White front cover for a robot's thigh, four a year, the same on both legs. Datum: hip axis, thigh hanging; x across, y back, z up.

- A back half meets it at y 10 above z 36, y 54 from z 0 to −52, and y 14 below z −86.
- It bears on metal faces at y 10, x ±21, z −85 and −280. M4 screws come through these from behind. At z −85 a wall at y −32 to −27 has 13 mm holes in front of them.
- A round green lens, 83.4 mm across and 1.6 thick, follows the surface on each side, centred at y 4, z −26.
- Inside, the hip drive fills x −69 to 42 and 48 mm round the axis.
- A fixed plate, x 10 to 30, and cables beside it leave through the top while the thigh swings from 60° to 95° forward.
- The knee's lug sweeps 65 mm round (0, −380).

The form is curved all over, carries bosses inside, and is made four times a year. Powder printing in PA12 needs no mould and no supports. The print is filled, sanded and sprayed white.

The wall is 3 mm. The cover swells to 192 mm at the hip, so its inside clears the drive's end, and narrows toward the knee. It ends at z −334, with an 84 mm radius cut round the knee that clears the lug.

Each lens drops into a rebate 2 mm deep, onto a 2.5 mm ledge, and ends 0.3 mm below the surface. The seam passes 8 mm behind it, so the whole lens sits in this half.

Four 12 mm bosses reach the metal faces and take M4 inserts. The upper two pass the 13 mm holes with 0.5 mm all round. A slot from x −11 to 33 in the top frees the fixed plate and the cables.

CAD program (build123d, mm):

```python
"""Thigh shell front."""

import math
from bisect import bisect
from functools import cache
from itertools import accumulate
from build123d import *

THIGH_L = 380
CLEAR = {2: 2.4, 2.5: 2.9, 3: 3.4, 4: 4.5, 5: 5.5, 6: 6.6, 8: 9}
X, Y, Z = Vector(1, 0, 0), Vector(0, 1, 0), Vector(0, 0, 1)


def aim(point, way):
    """A place at point whose z axis runs along way."""
    return Location(Plane(point, z_dir=way))


def both(v):
    return (v, -v)


def section(*points):
    """The half section of a round piece, from (radius, z) corners."""
    return Face(Wire.make_polygon([(r, 0, z) for r, z in points]))


def rounded(plane, *corners):
    """A face from corners (u, v) or (u, v, radius) on the plane."""
    face = Face(Wire.make_polygon([(c[0], c[1], 0) for c in corners]))
    for u, v, r in (c for c in corners if len(c) > 2):
        face = face.fillet_2d(r, [face.vertices().sort_by_distance((u, v, 0))[0]])
    return plane * (face if face.normal_at().Z > 0 else -face)


def cut_round(points, way, outline):
    """Takes a round hole of this half section out of the piece in hand at each point; z is the depth along way."""
    tool = Solid.revolve(section((0, outline[0][1]), *outline, *([(0, outline[-1][1])] if outline[-1][0] else [])), 360, Axis.Z)
    add([aim(p, way) * tool for p in points], mode=Mode.SUBTRACT)


def drill(points, way, d, depth, point=False):
    cut_round(points, way, [(d / 2, 0), (d / 2, depth)] + [(0, depth + 0.3 * d)] * point)


INSERT_L = {3: 5, 4: 8}
MOUNT_T = 8
MOUNT_Z = -10
PIVOTS = {"Large": ("F6902", 32, 8, (24, 2)), "Small": ("F6801", 23, 6, (18, 1.6))}
WIDE = PIVOTS["Large"][1]
TIE_T = 12
TIE_SHELL_X = 21
HIP_PLATE_T = 20
HIP_PLATE_X = WIDE + MOUNT_Z + MOUNT_T - HIP_PLATE_T
THIGH_TIES = [(16, -85), (16, -280), (18, -326)]
PLANES = {"x": Plane.XY, "y": Plane((0, 0, 0), x_dir=Y, z_dir=Z), "z": Plane((0, 0, 0), x_dir=Z, z_dir=Y)}


def oval(x, y0, y1, z0, z1, n_up, n_down, mid):
    """The outline across X at x: y0 to y1 wide at height mid, z0 to z1 high. n: 2 is an ellipse, 6 nearly square."""
    y, half, edges = (y0 + y1) / 2, (y1 - y0) / 2, []
    turns = [k * math.pi / 200 for k in range(201)]
    for high, power in ((z1 - mid, n_up), (z0 - mid, n_down)):
        fine = [Vector(x, y + half * math.copysign(abs(math.cos(t)) ** (2 / power), math.cos(t)), mid + high * round(math.sin(t), 9) ** (2 / power)) for t in turns]
        run = [0, *accumulate((b - a).length for a, b in zip(fine, fine[1:]))]
        spots = [(bisect(run, s := run[-1] * k / 12) - 1, s) for k in range(1, 12)]
        points = [fine[0], *(fine[i] + (fine[i + 1] - fine[i]) * ((s - run[i]) / (run[i + 1] - run[i])) for i, s in spots), fine[-1]]
        ways = [Vector(0, 0, way * high).normalized() * (run[-1] / 12) for way in (1, -1)]
        edges.append(Edge.make_spline(points, ways, parameters=list(range(13)), scale=False))
    return Wire(edges)


def even(rows, count):
    """Rows at even steps, on curves that pass through the given ones and never overshoot them."""
    steps = [math.hypot(b[0] - a[0], max(abs(v - u) for u, v in zip(a[1:5], b[1:5]))) for a, b in zip(rows, rows[1:])]
    rates = [[(v - u) / h for u, v in zip(a, b)] for a, b, h in zip(rows, rows[1:], steps)]
    slopes = [rates[0], *([2 * p * q / (p + q) if p * q > 0 else 0 for p, q in zip(a, b)] for a, b in zip(rates, rates[1:])), rates[-1]]
    out = []
    for i in range(count):
        s, k = i * sum(steps) / (count - 1), 0
        while k < len(steps) - 1 and s > steps[k]:
            s, k = s - steps[k], k + 1
        t, h = s / steps[k], steps[k]
        out.append([(1 + 2 * t) * (1 - t) ** 2 * a + t * (1 - t) ** 2 * h * p + t * t * (3 - 2 * t) * b + t * t * (t - 1) * h * q
                    for a, b, p, q in zip(rows[k], rows[k + 1], slopes[k], slopes[k + 1])])
    return out


def hollow(rows, wall, shut):
    """The rows of the room inside a wall; it runs past an end that isn't shut."""
    inner = []
    for k, row in enumerate(rows):
        a, b = rows[max(k - 1, 0)], rows[min(k + 1, len(rows) - 1)]
        slopes = [(b[i] - a[i]) / (b[0] - a[0]) * (1 if i % 2 == 0 else -1) for i in range(1, 5)]
        lean = math.atan(sum(slopes) / 4)  # the whole row moves along the mean normal, and each side makes up the rest
        thick = [wall * (math.hypot(1, s) - s * math.sin(lean)) for s in slopes]
        inner.append([row[0] + wall * math.sin(lean), row[1] + thick[0], row[2] - thick[1], row[3] + thick[2], row[4] - thick[3], *row[5:]])
    for k, way in ((0, 1), (-1, -1)):
        inner[k][0] = rows[k][0] + way * (wall if shut[k] else -1)
    return inner


@cache
def skin(body, wall=0.0):
    """A solid through rows (x, y0, y1, z0, z1, n above, n below, mid), smooth between its creases. With wall: the room inside it."""
    rows, at, shut, count = BODIES[body]
    ends = [0, *[k for k, row in enumerate(rows) if row[0] in CREASES.get(body, ())], len(rows) - 1]
    runs = [even(rows[a:b + 1], round(count * (b - a) / (len(rows) - 1))) for a, b in zip(ends, ends[1:])]
    if wall:
        runs = [hollow(run, wall, shut) for run in runs]
        for before, after, k in zip(runs, runs[1:], ends[1:]):
            before[-1] = after[0] = [rows[k][0], *[(a + b) / 2 for a, b in zip(before[-1][1:], after[0][1:])]]
    first, *others = [Solid.make_loft([PLANES[at] * oval(*row) for row in run]) for run in runs]
    solid = first.fuse(*others).solid() if others else first
    return solid.split(FACETS[body].offset(-wall), Keep.BOTTOM).solid() if body in FACETS else solid


def centred(rows):
    """Rows of a body that is the same on both sides: (along, half width, low, high, n above, n below, mid); the last three may be left off."""
    return tuple((r[0], -r[1], r[1], r[2], r[3], *(r[4:6] or (2.4, 2.4)), r[6] if len(r) > 6 else (r[2] + r[3]) / 2) for r in rows)


HELMET = centred([(-27, 95, -131, 78, 2.3, 2.3, -22), (10, 110, -142, 104, 2.3, 2.3, -16), (50, 118, -144, 119, 2.2, 2.2, -12), (100, 120, -144, 124, 2.2, 2.2, -10), (150, 111, -130, 111, 2.1, 2.1, -10),
                  (190, 85, -100, 80, 2, 2, -10), (215, 48, -59, 42, 2, 2, -8), (225, 10, -17, 3, 2, 2, -7)])
CHEST_HALF = [(0, -153, 122, 95, 385), (50, -150, 121, 96, 385), (66, -160, 123, 93, 391), (105, -166, 120, 98, 395), (145, -152, 113, 116, 395), (178, -116, 100, 152, 392), (191, -70, 80, 212, 384)]
CHEST = [(side * x, y0, y1, z0, z1, 2.7, 2.3, max(250, (z0 + z1) / 2)) for side, half in ((-1, CHEST_HALF[:0:-1]), (1, CHEST_HALF)) for x, y0, y1, z0, z1 in half]
PELVIS = centred([(14, 70, -46, 145, 2.4, 2, 70), (45, 106, -74, 150, 2.4, 1.9, 76), (110, 154, -87, 152, 2.4, 1.75, 78), (180, 180, -85, 152, 2.4, 1.7, 78), (220, 169, -78, 148, 2.4, 1.7, 74), (276, 142, -58, 134, 2.4, 1.7, 66)])
THIGH = centred([(-350, 55, -78, 42, 3, 3, -18), (-244, 62, -81, 45, 2.7, 2.7, -18), (-164, 67, -88, 45, 2.5, 2.5, -20), (-112, 72, -90, 50, 2.5, 2.5, -17), (-88, 84, -90, 62, 2.5, 2.5, -12),
                 (-60, 93, -89, 78, 2.6, 2.6, -5), (-24, 96, -86, 86, 2.7, 2.7, 0),
                 (10, 92, -79, 75, 2.7, 2.7, -1), (40, 76, -62, 56, 2.7, 2.7, -2), (60, 46, -32, 28, 2.7, 2.7, -2), (66, 14, -11, 7, 2.5, 2.5, -2)])
SHIN = centred([(-414, 47, 40, 138, 3, 3), (-350, 50, 27, 136, 2.7, 2.7), (-270, 65, 11, 141), (-190, 89, -9, 157), (-115, 101, -24, 167), (-60, 87, -32, 141), (-8, 54, -33, 88, 2.8, 2.8)])
SHOE = centred([(y, w, -96 - top, top, n, n) for y, w, top, n in [(-250, 14, -36, 2.2), (-242, 34, -25, 2.6), (-220, 53, -16, 3), (-180, 65, -5, 3), (-110, 71, 13, 3.1), (-50, 68, 26, 3.3), (20, 63, 14, 4.5), (58, 56, 10, 4), (78, 40, 2, 3.5), (86, 16, -18, 3)]])
HOOD = [(-70, -60, 78, -72, 74, 4, 4, -2), (-10, -60, 73, -71, 74, 4, 4, -2), (40, -60, 61, -66, 70, 4, 4, 0), (66, -56, 51, -59, 59, 4, 4, 0), (79, -42, 34, -44, 44, 3.5, 3.5, 0), (83, -18, 10, -17, 17, 3, 3, 0)]
CUFF = centred([(-288, 47, -42, 42, 2.6, 2.6), (-250, 51, -49, 49, 2.6, 2.6), (-200, 55, -57, 57, 2.8, 2.8), (-120, 56, -60, 60, 3, 3), (-75, 53, -57, 57, 3, 3), (-54, 47, -50, 50, 2.8, 2.8)])
BODIES = {"helmet": (HELMET, "z", (False, True), 16), "chest": (CHEST, "x", (False, False), 35), "pelvis": (PELVIS, "z", (False, False), 16), "thigh": (THIGH, "z", (False, True), 24),
          "shin": (SHIN, "z", (False, False), 16), "shoe": (SHOE, "y", (True, True), 16), "hood": (HOOD, "z", (False, True), 16), "cuff": (CUFF, "z", (False, False), 16)}
CREASES = {"chest": both(CHEST_HALF[1][0])}  # beside the breastbone
FACETS = {"shoe": Plane((0, -50, 17), x_dir=X, z_dir=Z.rotate(Axis.X, 10.5))}  # the flat instep
WALL, SEAM, BOSS_D, BOSS_FLOOR, BOSS_SUNK, FAR = 3, 0.3, 12, 6, 0.7, 260
LENS_SUNK = 0.3
LENS_T = 1.6
BOND = 0.1
LENS_LEDGE = 2.5
REBATE = LENS_SUNK + LENS_T + BOND
HIP_LENS = (4, -26)


def facing(point, way, behind=30):
    """A plane inside a shell, behind this point of its surface."""
    way = Vector(way).normalized()
    return Plane(Vector(point) - way * behind, x_dir=(X - way * way.X if way.X < 0.9 else Y), z_dir=way)


def wedge(half, base, tip, r=2.5):
    """The corners of a triangle that is the same on both sides."""
    return [(-half, base, r), (half, base, r), (0, tip, r)]


WINDOWS = {
    "Visor": ("helmet", Plane.YZ.offset(-FAR / 2), [(-72, 118, 3), (-160, 118), (-160, 40), (-82, 40, 3)]),  # smoked and polished: it passes a third of the light to the camera
    "Chin plate": ("helmet", Plane.XZ, [(-50, 16, 2), (50, 16, 2), (47, -30), (-47, -30)]),
    "Brow lens": ("helmet", facing((0, -118, 166), (0, -0.68, 0.73), 45), wedge(50, 43, -3, 4)),
    "Cheek lens": ("helmet", Plane.YZ.offset(40), [(-56, -30), (-25, -30), (2, 32, 70), (55, 56, 3), (70, 116, 2), (-12, 92, 90)]),
    "Collar lens": ("chest", facing((125, -135, 341), (0.3, -0.78, 0.55)), 70),
    "Breast lens": ("chest", facing((122, -160, 261), (0.3, -0.95, 0)), 48),
    "Heart lens": ("chest", Plane.XZ, wedge(35, 249, 215)),
    "Bar lens": ("chest", Plane.XZ, [(-35, 189, 2), (35, 189, 2), (35, 197, 2), (-35, 197, 2)]),
    "Belt lens": ("pelvis", Plane.XZ, wedge(41, 196, 106)),
    "Flank lens": ("pelvis", Plane.YZ.offset(60), [(-42, 205, 1), (21, 216, 3), (24, 233, 6), (11, 246, 3)]),
    "Hip lens": ("thigh", Plane((40, *HIP_LENS), x_dir=Y, z_dir=X), 84),
    "Knee lens": ("shin", Plane.XZ.offset(-40), [(13, -47, 2), (59, -47, 2), (40, -92, 120), (13, -126, 1.5)]),
    "Shin lens": ("shin", Plane.XZ.offset(-60), wedge(17, -394, -275, 1.5)),
    "Toe lens": ("shoe", Plane.XY.offset(-40), wedge(20, -190, -224, 1.5)),
    "Cap lens": ("hood", Plane.YZ.offset(30), [(-46, -15, 2), (18, -15, 2), (24, 68, 2), (-42, 68, 2)]),
    "Cuff lens": ("cuff", Plane.XZ, [(-28, -92, 2), (-16, -92, 2), (-21, -158, 0.8)]),
}


def column(point, way, d=BOSS_D):
    return aim(point, way) * Solid.make_cylinder(d / 2, FAR)


def pair(shape):
    return [shape, shape.mirror(Plane.YZ)]


@cache
def wall_of(body, outer=0.0, inner=WALL):
    return skin(body, outer).cut(skin(body, inner))


def stand_inside(body, *solids):
    """Bosses and ledges, which end in the wall."""
    add([part for solid in solids for part in (solid & skin(body, BOSS_SUNK)).solids()])


def inset(face, gap):
    return Face(face.outer_wire().offset_2d(-gap)) if gap else face


def opening(name, gap=0.0):
    _, plane, outline = WINDOWS[name]
    face = rounded(plane, *outline) if isinstance(outline, list) else Face(Wire.make_circle(outline / 2, plane))
    return Solid.extrude(inset(face, gap), plane.z_dir * FAR)


def rebate(name):
    """What a window takes out of its shell: down to the ledge, and through inside it."""
    return [*opening(name).cut(skin(WINDOWS[name][0], REBATE)).solids(), opening(name, LENS_LEDGE)]


def cut_windows(*names, pairs=()):
    cuts = [rebate(name) for name in names] + [[shape for cut in rebate(name) for shape in pair(cut)] for name in pairs]
    for shape in sum(cuts, []):
        add(shape, mode=Mode.SUBTRACT)


def cut_across(*corners):
    """Takes away all that lies within these corners (y, z), from side to side."""
    extrude(rounded(Plane.YZ, *corners), FAR, both=True, mode=Mode.SUBTRACT)


def keep_half(half, *seam):
    """seam: the corners (y, z) of the parting line, from the top down."""
    far, shift = (FAR, 0) if half == "front" else (-FAR, SEAM)
    cut_across((far, seam[0][1]), *[(y + shift, *rest) for y, *rest in seam], (far, seam[-1][1]))


def insert_holes(points, way, d):
    drill(points, way, d + 1, INSERT_L[d] + 2)


def tie_spots(spots, half):
    """Where a limb's shell bears on its ties."""
    return [Vector(x, y + (TIE_T if half == "back" else -TIE_T) / 2, z) for y, z in spots[:2] for x in both(TIE_SHELL_X)]


def tie_bosses(body, spots, half):
    """Screws pass through the back shell and the ties, into inserts in the front shell."""
    points, way = tie_spots(spots, half), Y if half == "back" else -Y
    stand_inside(body, *[column(p, way) for p in points])
    if half == "back":
        cut_round(points, Y, [(CLEAR[4] / 2, 0), (CLEAR[4] / 2, BOSS_FLOOR), (4, BOSS_FLOOR), (4, FAR)])
    else:
        insert_holes(points, -Y, 4)


@cache
def make_thigh_shell(half):
    y, z = HIP_LENS
    with BuildPart() as shell:
        add(wall_of("thigh"))
        keep_half(half, (y + 6, 80), (y + 6, z + 62), (y + 50, z + 26, 30), (y + 50, z - 26, 30), (y + 10, z - 60, 30), (y + 10, -THIGH_L))
        drill([(-FAR / 2, -8, -385)], X, 168, FAR)  # round the knee
        split(bisect_by=Plane.XY.offset(-334))
        extrude(rounded(Plane.YZ.offset(HIP_PLATE_X - 21), (-18, 25), (-54, 90), (110, 90), (110, 2), (25, 2)), HIP_PLATE_T + 24, mode=Mode.SUBTRACT)  # the hip plate and the loom
        if half == "front":
            cut_windows(pairs=["Hip lens"])
        tie_bosses("thigh", THIGH_TIES, half)
    return shell.part


result = make_thigh_shell('front')
```
